The user's hand works a mixer tap through this piece. Take the rocking axis as datum, with the user at -x. It sits on a square metal stem, 9 mm wide at 21.5 mm up and 1.5° a side wider downwards, free from 8 mm up. An M5 x 6 grub screw grips a notch in the stem's front at 13 mm, its floor 4.2 mm from the axis. A soft plug with a 6.3 mm shank closes the access hole and wants a wall about 3.7 mm thick. Below stands a fixed cone, 32 mm across at 6.5 mm up and 40 mm at 4.5 mm down; the spout's top is at 6.5 mm down. The piece lifts 23° and swings 50° each way. Valve drag is about 1.2 N m, to be overcome with 15 N. A 110 N hand at the tip must put no more than 10 N m on the stem. 60,000 a year, mirror-bright.

Drag asks for at least 1200 / 15 = 80 mm of reach, and the stem allows 10,000 / 110 = 91 mm. I take 91 mm.

The lever is a chromed zinc die casting with a hollow hub, 40 x 42 mm, whose skirt hides the top of the cone from the front. The rear of its lower edge slopes up at 23°, so it comes level at full lift instead of striking the cone.

The blade is 3 mm thick at the root and arched. With 110 N at the tip, 70 mm from the hub, it sees 7700 / (42 x 3² / 6) = 122 MPa.

Walls start at 1.6 mm under a 3 mm roof, so no thick block is left to sink under the chrome. A ribbed boss holds the tapered socket, with 0.1 mm of play that the grub screw takes up. One pad lengthens that screw's thread; another thickens the front wall for the plug. Both holes are drilled from the front, under the blade's tip, and a 6 mm drill centred at 13 mm reaches 16 mm. That sets the arch: with a radius of 155 mm on its top, the tip's underside would be 15.1 mm up, 0.9 mm too low. I take 195 mm, which puts it 16.7 mm up and lets a long drill pass with 0.7 mm to spare.

The model, in FreeCAD:

```python
"""Lever."""

import FreeCAD as App
import Part
from FreeCAD import Vector
from math import radians, sqrt, tan

EDGE_R = 0.6
LIFT = 23
HUB_X, HUB_L, HUB_W, HUB_Z, HUB_TOP, HEEL_R = -1, 40, 42, 2, 24.5, 25
BLADE_T, ARCH_X, ARCH_R, TIP_X, TIP_T, ROOT_R = 3, -43, 195, -91, 1.8, 1.2  # a long drill passes under the tip
PLUG_Z = 13
HUB_WALL, HUB_ROOF, BOSS, BOSS_Z, RIB_T, RIB_Z = 1.6, 3, 13.5, 8, 3, 17.5
PAD_W, SCREW_PAD, PLUG_PAD = 8.5, 11.5, 3.5
GRUB_D = 5
PLUG_HOLE = 6
ZINC_OUT = 1
ZINC_IN = 1.5
STEM = 9
STEM_TOP = 21.5
STEM_PLAY = 0.1


def nearest(shapes, x, z):
    """The edge or face whose centre is nearest to a point in the middle plane."""
    return min(shapes, key=lambda s: s.CenterOfMass.distanceToPoint(Vector(x, 0, z)))


def outline(corners, z):
    """A closed outline; each corner is a quarter arc's centre, radius and first angle."""
    arcs = [
        Part.makeCircle(r, Vector(x, y, z), Vector(0, 0, 1), start, start + 90)
        if r
        else Part.Vertex(x, y, z)
        for x, y, r, start in corners
    ]
    edges = []
    for arc, following in zip(arcs, arcs[1:] + arcs[:1]):
        edges += arc.Edges
        edges.append(Part.makeLine(arc.Vertexes[-1].Point, following.Vertexes[0].Point))
    return Part.Wire(edges)


def rounded(width, height, radius, x, bottom, top, taper):
    """A block with rounded corners that narrows upwards by the taper."""
    dx, dy = width / 2 - radius, height / 2 - radius
    outlines = []
    for z in (bottom, top):
        r = radius - lean(z - bottom, taper)
        outlines.append(
            outline(
                [
                    (x + dx, dy, r, 0),
                    (x - dx, dy, r, 90),
                    (x - dx, -dy, r, 180),
                    (x + dx, -dy, r, 270),
                ],
                z,
            )
        )
    return Part.makeLoft(outlines, True)


def lean(height, angle):
    """How far a drafted wall moves over its height."""
    return height * tan(radians(angle))


def stem_half(z):
    """Half the stem's tapered square, z above the pivot."""
    return STEM / 2 + lean(STEM_TOP - z, ZINC_IN)


def hub_front(z):
    """The x of the lever hub's front face, z above the pivot."""
    return HUB_X - HUB_L / 2 + lean(HUB_TOP - z, ZINC_OUT)


def arch(x, under=0):
    """The height of the blade's top at x, or of a face that far under it."""
    return HUB_TOP - ARCH_R + sqrt((ARCH_R - under) ** 2 - (x - ARCH_X) ** 2)


def boss_outline(z):
    """The socket boss and the grub screw's pad in one outline, z above the pivot."""
    grow = lean(z - BOSS_Z, ZINC_IN)
    boss, pad = BOSS / 2 + grow, PAD_W / 2 + grow
    # centres of the corner arcs
    boss_c, pad_x, pad_y = BOSS / 2 - 2, 1 - SCREW_PAD, PAD_W / 2 - 1
    return outline(
        [
            (-boss, pad, 0, 0),
            (pad_x, pad_y, 1 + grow, 90),
            (pad_x, -pad_y, 1 + grow, 180),
            (-boss, -pad, 0, 0),
            (-boss_c, -boss_c, 2 + grow, 180),
            (boss_c, -boss_c, 2 + grow, 270),
            (boss_c, boss_c, 2 + grow, 0),
            (-boss_c, boss_c, 2 + grow, 90),
        ],
        z,
    )


def make_lever_casting():
    """Origin: the pivot. The heel is cut back by the angle of lift."""
    rear = HUB_X - hub_front(HUB_Z + lean(HUB_L / 2, LIFT))
    chin = arch(TIP_X) - TIP_T
    chin_x = ARCH_X - sqrt((ARCH_R - BLADE_T) ** 2 - (chin - HUB_TOP + ARCH_R) ** 2)
    root, heel = (hub_front(HUB_TOP - BLADE_T), HUB_TOP - BLADE_T), (HUB_X, HUB_Z)
    corners = [
        (hub_front(HUB_Z), HUB_Z),
        (HUB_X + rear, HUB_Z + lean(rear, LIFT)),
        (HUB_X + HUB_L / 2, HUB_TOP),
        (TIP_X, arch(TIP_X)),
        (TIP_X + lean(TIP_T, 5), chin),
    ]
    top_mid, under_mid = (ARCH_X + TIP_X) / 2, (ARCH_X + chin_x) / 2

    def side(x, z):
        return Vector(x, -HUB_W, z)

    hub = Part.makePolygon([
        side(ARCH_X, root[1]),
        side(*root),
        side(*corners[0]),
        side(*heel),
        side(*corners[1]),
        side(*corners[2]),
        side(ARCH_X, HUB_TOP),
    ])
    blade_top = Part.Arc(
        side(ARCH_X, HUB_TOP), side(top_mid, arch(top_mid)), side(*corners[3])
    ).toShape()
    tip = Part.makePolygon([side(*corners[3]), side(*corners[4]), side(chin_x, chin)])
    blade_under = Part.Arc(
        side(chin_x, chin),
        side(under_mid, arch(under_mid, BLADE_T)),
        side(ARCH_X, root[1]),
    ).toShape()
    profile = Part.Wire(hub.Edges + [blade_top] + tip.Edges + [blade_under])
    lever = Part.Face(profile).extrude(Vector(0, 2 * HUB_W, 0))
    for points, radius in (
        (corners, EDGE_R + 0.1),
        ([root], ROOT_R),
        ([heel], HEEL_R),
        ([(chin_x, chin)], HEEL_R / 2),
    ):
        edges = [nearest(lever.Edges, x, z) for x, z in points]
        lever = lever.makeFillet(radius, edges)

    half_top = HUB_W / 2
    half_bottom = half_top - lean(HUB_TOP + 1, ZINC_OUT)
    draft = Part.Face(
        Part.makePolygon([
            Vector(2 * TIP_X, -half_bottom, 0),
            Vector(2 * TIP_X, half_bottom, 0),
            Vector(2 * TIP_X, half_top, HUB_TOP + 1),
            Vector(2 * TIP_X, -half_top, HUB_TOP + 1),
            Vector(2 * TIP_X, -half_bottom, 0),
        ])
    ).extrude(Vector(-4 * TIP_X, 0, 0))
    lever = lever.common(draft)
    faces = sorted(lever.Faces, key=lambda f: f.CenterOfMass.y)
    lever = lever.makeFillet(EDGE_R, faces[0].Edges + faces[-1].Edges)

    roof = HUB_TOP - HUB_ROOF
    pocket = rounded(
        2 * (HUB_X - hub_front(0) - HUB_WALL),
        HUB_W - 2 * lean(HUB_TOP, ZINC_OUT) - 2 * HUB_WALL,
        2,
        HUB_X,
        0,
        roof,
        ZINC_IN,
    )
    lever = lever.cut(pocket)

    # socket boss with the grub screw's pad
    boss = Part.makeLoft([boss_outline(BOSS_Z), boss_outline(roof)], True)
    lever = lever.fuse(boss)
    lever = lever.makeFillet(0.8, nearest(lever.Faces, HUB_X, roof).Edges)

    # the plug's pad
    plug_pad = rounded(
        PLUG_PAD - 1,
        PAD_W + 1,
        1,
        hub_front(BOSS_Z) + PLUG_PAD / 2 + 0.4,
        BOSS_Z,
        roof,
        -ZINC_IN,
    )
    lever = lever.fuse(plug_pad)

    rib_bottom = RIB_T / 2
    rib_top = rib_bottom + lean(roof - RIB_Z, 2 * ZINC_IN)
    for x, length, angle in (
        (HUB_X, HUB_L - 2 * HUB_WALL, 0),
        (0, HUB_W - 2 * HUB_WALL, 90),
    ):
        section = Part.makePolygon([
            Vector(-length / 2, -rib_bottom, RIB_Z),
            Vector(-length / 2, rib_bottom, RIB_Z),
            Vector(-length / 2, rib_top, roof),
            Vector(-length / 2, -rib_top, roof),
            Vector(-length / 2, -rib_bottom, RIB_Z),
        ])
        rib = Part.Face(section).extrude(Vector(length, 0, 0))
        rib.rotate(Vector(0, 0, 0), Vector(0, 0, 1), angle)
        rib.translate(Vector(x, 0, 0))
        lever = lever.fuse(rib)

    socket = 2 * stem_half(BOSS_Z) + STEM_PLAY
    return lever.cut(rounded(socket, socket, 0.8, 0, BOSS_Z, STEM_TOP, ZINC_IN))


lever = make_lever_casting()
for diameter, end in ((PLUG_HOLE, -SCREW_PAD - 1), (GRUB_D, 0)):
    lever = lever.cut(
        Part.makeCylinder(diameter / 2, HUB_L, Vector(end, 0, PLUG_Z), Vector(-1, 0, 0))
    )

result = lever.removeSplitter()
Part.show(result)
```
